Please design the threaded sleeve that joins a levelling foot to the base frame of a motion platform. There are ten to a machine, 400 a year.

The frame rail is a steel box tube 40 mm high with 4 mm walls, lying flat, with a 25 mm hole through its upper and lower walls. Take the rail's top face as datum. The foot has an M16 stud that comes up from below, and its 60 mm disc may come within 3 mm of the rail's underside, 40 mm below datum. Above the rail, an M16 locknut, 24 mm across flats, is tightened down on your part.

The foot pushes up with about 4 kN at worst, and the push varies with every stroke of the machine. Neither wall of the rail may carry it alone. The frame is welded and painted afterwards.

Both walls have to share the push, so the sleeve runs through the whole rail and is welded at top and bottom. It is turned from S235 bar, which welds to the rail without special care, and tapped M16 right through its 44 mm.

The body is 24.8 mm, an easy drop into the 25 mm hole. It ends flush with the rail's underside, so the foot's disc keeps its room. A 1 mm chamfer there leaves a groove for the weld.

On top, a head 32 mm wide and 4 mm high stops the sleeve at the right height until it is welded. It also gives the locknut a flat seat: the nut is 27.7 mm over its corners, and the head's face is 31 mm inside its edge chamfer. The head can't take the foot's push, which lifts it off the rail. The welds do that.

CAD program (CadQuery, mm):

```python
"""Foot sleeve."""

import cadquery as cq

LEAD_IN = 0.5  # chamfer on the head's upper edge
BASE_TUBE_H = 40
FOOT_THREAD = 16
SLEEVE_D = 24.8
SLEEVE_HEAD_D = 32
SLEEVE_HEAD_H = 4

result = (
    cq.Workplane("XY")
    .circle(SLEEVE_D / 2)
    .extrude(-BASE_TUBE_H)
    .faces("<Z")
    .edges()
    .chamfer(1)
    .faces(">Z")
    .workplane()
    .circle(SLEEVE_HEAD_D / 2)
    .extrude(SLEEVE_HEAD_H)
    .faces(">Z")
    .edges()
    .chamfer(LEAD_IN)
    .faces(">Z")
    .workplane()
    .hole(FOOT_THREAD)
)
```
